Design the cover that shuts the encoder of a servo motor off from water and dust (IP65) and carries its signal connector. It sits on a flat shield face, the datum, from which a round plateau of 66.96 mm rises 4 mm, with an O-ring in its rim and four M3 threads on a 58 mm circle at 45°. Inside stand the encoder, 45 mm across and reaching 38.5 mm from the datum with its wires, and two flat spring wings, 14 mm wide, which reach 32 mm from the axis at either side and lie within 9 mm of the datum. Two thin wires run along the encoder's side, up to 24 mm from the axis, 16° and 24° round from one of the M3 screws; the connector's own wires arch toward it, up to 27 mm from the axis. The connector points square to the axis, centred 23 mm from the datum: its flange is 38 mm square with M2.5 screws on a 29.4 mm square, its barrel is 28.6 mm across and its solder cups reach 10 mm behind the flange. The cover may extend 60 mm from the datum, and 30,000 are made a year.

A round cup with a square tower for the connector is a shape that die casting gives in one shot, and 30,000 a year pays for the die and the slide that forms the tower's shaft. I use A380.

- The cup is 43 mm long with a 3 mm end, which leaves 1.5 mm beyond the wires. Its side walls are 2.2 to 2.9 mm thick, with 1° of draft outside and 1.5° inside.
- The mouth is bored to 67 mm, 4 mm deep, and slides over the plateau's O-ring, so this seal does not depend on screw force.
- Four tubes inside take the M3 screws, whose heads sit deep in 6.4 mm recesses on 4 mm floors. These screws pass inside the O-ring, so an aluminium sealing ring, 3.5 x 6 x 1 mm, must be clamped under each head to keep water out. The tubes stand at 45°, clear of the spring wings.
- The tower's top is milled flat 50 mm from the axis, for a 0.6 mm rubber gasket that seals the connector's flange. Bosses left in the corners of its shaft hold the M2.5 threads and clear the barrel.
- The tower's front is cored 4.5 mm deep to avoid a thick lump.
- Outside run 22 low ribs.

CAD program (build123d, mm):

```python
"""Encoder cover."""

from functools import cache
from math import cos, radians, sin, tan
from build123d import *

COVER_AT = 104.5
BODY_LENGTH = 147.5
SIGNAL_AT = 127.5
STOCK = 0.5
OUTER_DRAFT = 1.5
LEAD_IN = 0.5
PITCH = {2: 0.4, 2.5: 0.45, 3: 0.5, 4: 0.7, 6: 1}
CLEAR = {2: 2.2, 2.5: 2.9, 3: 3.4, 4: 4.5, 6: 6.6}
DRILL_POINT = 140
PLATEAU_HIGH = 4
COVER_SEAT = 67
COVER_SCREW_CIRCLE = 58
COVER_LENGTH, COVER_D, COVER_DRAFT, COVER_EDGE = BODY_LENGTH - COVER_AT, 70, 1, 0.6
COVER_RIB_PLACES, COVER_RIBS, COVER_RIB_HIGH, COVER_RIB_WIDE = 28, 22, 1.6, (3.4, 2.2)
TOWER_WIDE, TOWER_TOP, TOWER_BLEND = 38.6, 50, 3
COVER_END, COVER_TUBE, COVER_RECESS, COVER_TUBE_FLOOR, WELL, WELL_BAY, TOWER_POCKET = 3, 9.6, 6.4, 4, 32, 23, 4.5
SHELL_HOLES = 29.4
SHELL_TAP = (2.5, 6, 8)


def polar(r, angle):
    return r * cos(radians(angle)), r * sin(radians(angle))


def circle_of(d, count, first=0):
    return [polar(d / 2, first + 360 * k / count) for k in range(count)]


def corners_of(long, wide):
    return [(sx * long / 2, sy * wide / 2) for sx, sy in ((1, 1), (-1, 1), (-1, -1), (1, -1))]


def fourfold(quarter):
    """The outline that has this first quadrant, mirrored about both axes."""
    half = quarter + mirrored(quarter)
    return half + [(-x, -y, *rest) for x, y, *rest in half]


def inset(points, by):
    """The same anticlockwise outline, moved inward."""
    moved = []
    for before, (x, y, r), after in zip(points[-1:] + points, points, points[1:] + points[:1]):
        a, b = (Vector(x, y) - Vector(before[:2])).normalized(), (Vector(after[:2]) - Vector(x, y)).normalized()
        step = Vector(-a.Y - b.Y, a.X + b.X) * (by / (1 + a.dot(b)))
        moved.append((x + step.X, y + step.Y, r - by if a.cross(b).Z > 0 else r + by))
    return moved


def mirrored(points):
    return [(-x, *rest) for x, *rest in reversed(points)]


def lean(depth, draft):
    return depth * tan(radians(draft))


COVER_SCREWS = circle_of(COVER_SCREW_CIRCLE, 4, 45)
SHELL_SCREWS = corners_of(SHELL_HOLES, SHELL_HOLES)


def outline(points):
    """A sketch from corners (x, y) or (x, y, radius)."""
    if sum(a[0] * b[1] - b[0] * a[1] for a, b in zip(points, points[1:] + points[:1])) < 0:
        points = points[::-1]
    with BuildSketch() as sketch:
        Polygon(*[p[:2] for p in points], align=None)
        for radius in sorted({p[2] for p in points if p[2:] and p[2]}):
            spots = [Vector(p[:2]) for p in points if p[2:] == (radius,)]
            fillet([v for v in sketch.vertices() if any((Vector(v) - s).length < 1e-5 for s in spots)], radius)
    return sketch.sketch


def section(points):
    """A half section (r, z) to revolve about z."""
    return Plane.XZ * outline(points)


def drilled(d, depth):
    """A blind hole with its drill point, from z = 0 downward."""
    with BuildPart() as hole:
        revolve(section([(0, 0), (d / 2, 0), (d / 2, -depth), (0, -depth - d / 2 / tan(radians(DRILL_POINT / 2)))]), Axis.Z)
    return hole.part


def tapped(d, thread, depth):
    with BuildPart() as hole:
        add(drilled(d - PITCH[d], depth))
        Cylinder(d / 2, thread, align=HANGING)
    return hole.part


STANDING, HANGING = (Align.CENTER, Align.CENTER, Align.MIN), (Align.CENTER, Align.CENTER, Align.MAX)
TOWER = Plane((0, TOWER_TOP, SIGNAL_AT - COVER_AT), x_dir=(0, 0, 1), z_dir=(0, 1, 0))
COVER_ROOM_D = COVER_SEAT - 0.7
COVER_SCREW_SEAT = PLATEAU_HIGH + COVER_TUBE_FLOOR


def cover_well(above=2):
    """The shaft through the tower that a slide forms, with a boss left in each corner."""
    corners = fourfold([(WELL / 2, WELL_BAY / 2, 1.8), (WELL_BAY / 2, WELL_BAY / 2, 2.4), (WELL_BAY / 2, WELL / 2, 1.8)])
    with BuildPart() as well:
        loft([TOWER.offset(above) * outline(corners), TOWER.offset(-TOWER_TOP / 2) * outline(inset(corners, lean(above + TOWER_TOP / 2, 2)))], ruled=True)
    return well.part


@cache
def cover_room():
    """The hollow that the core forms: room for the encoder between four screw tubes."""
    depth = COVER_LENGTH - COVER_END
    with BuildPart() as room:
        revolve(section([(0, -STOCK), (COVER_ROOM_D / 2, -STOCK), (COVER_ROOM_D / 2 - lean(depth, OUTER_DRAFT), depth, 1), (0, depth)]), Axis.Z)
        for z, d in ((PLATEAU_HIGH - STOCK, COVER_TUBE), (depth + 1, COVER_TUBE + 2 * lean(depth, OUTER_DRAFT))):
            with BuildSketch(Plane.XY.offset(z)):
                with Locations((COVER_SCREW_CIRCLE / 2 + 4, 0)):
                    SlotCenterToCenter(8, d)
        tube = loft(ruled=True, mode=Mode.PRIVATE)
        with PolarLocations(0, 4, 45):
            add(tube, mode=Mode.SUBTRACT)
    return room.part


def cover_pocket():
    """Cores out the tower's front, where it lies against the rear shield."""
    half, top = TOWER_WIDE / 2 - 2, TOWER_TOP - 2.5
    mouth = [(half, top, 2), (-half, top, 2), (-half, 31.5, 2), (0, 38, 30), (half, 31.5, 2)]
    with BuildPart() as pocket:
        loft([Plane.XY.offset(-STOCK) * outline(mouth), Plane.XY.offset(TOWER_POCKET) * outline(inset(mouth, 0.4))], ruled=True)
    return pocket.part


@cache
def cover_casting():
    long, spread = COVER_LENGTH + STOCK, lean(COVER_LENGTH + STOCK, COVER_DRAFT)
    with BuildPart() as cover:
        with Locations(Pos(0, 0, -STOCK) * Rot(0, 0, 90)):
            Cone(COVER_D / 2 + spread, COVER_D / 2, long, align=STANDING)
        with BuildSketch(Plane.XY.offset(-STOCK)):
            RectangleRounded(TOWER_WIDE + 2 * spread, TOWER_TOP + 0.3 + spread, 1.2, align=(Align.CENTER, Align.MIN))
        extrude(amount=long, taper=COVER_DRAFT)
        fillet(cover.edges(Select.NEW).filter_by(lambda edge: edge.bounding_box().size.Z > COVER_LENGTH), TOWER_BLEND)
        fillet(cover.faces().sort_by(Axis.Z)[-1].edges(), COVER_EDGE)
        ends = zip((-STOCK, COVER_LENGTH), (spread, 0), COVER_RIB_WIDE)
        rib = loft([Pos(COVER_D / 2 + out + COVER_RIB_HIGH - wide / 2, 0, z) * Face(Wire.make_circle(wide / 2)) for z, out, wide in ends], mode=Mode.PRIVATE)
        with PolarLocations(0, COVER_RIBS, 135, 360 * COVER_RIBS / COVER_RIB_PLACES):
            add(rib)
        for hollow in (cover_room(), cover_well(), cover_pocket()):
            add(hollow, mode=Mode.SUBTRACT)
        with Locations([(x, y, COVER_SCREW_SEAT) for x, y in COVER_SCREWS]):
            Cone(COVER_RECESS / 2, COVER_RECESS / 2 + lean(COVER_LENGTH - COVER_SCREW_SEAT, OUTER_DRAFT), COVER_LENGTH - COVER_SCREW_SEAT, align=STANDING, mode=Mode.SUBTRACT)
    return cover.part


with BuildPart() as cover:
    add(cover_casting())
    split(bisect_by=Plane.XY)
    split(bisect_by=TOWER, keep=Keep.BOTTOM)
    revolve(section([(0, 0), (COVER_SEAT / 2 + LEAD_IN, 0), (COVER_SEAT / 2, LEAD_IN), (COVER_SEAT / 2, PLATEAU_HIGH), (0, PLATEAU_HIGH)]), Axis.Z, mode=Mode.SUBTRACT)
    with Locations(COVER_SCREWS):
        Cylinder(CLEAR[3] / 2, COVER_SCREW_SEAT, align=STANDING, mode=Mode.SUBTRACT)
    with Locations([TOWER * Pos(x, y) for x, y in SHELL_SCREWS]):
        add(tapped(*SHELL_TAP), mode=Mode.SUBTRACT)

result = cover.part
```
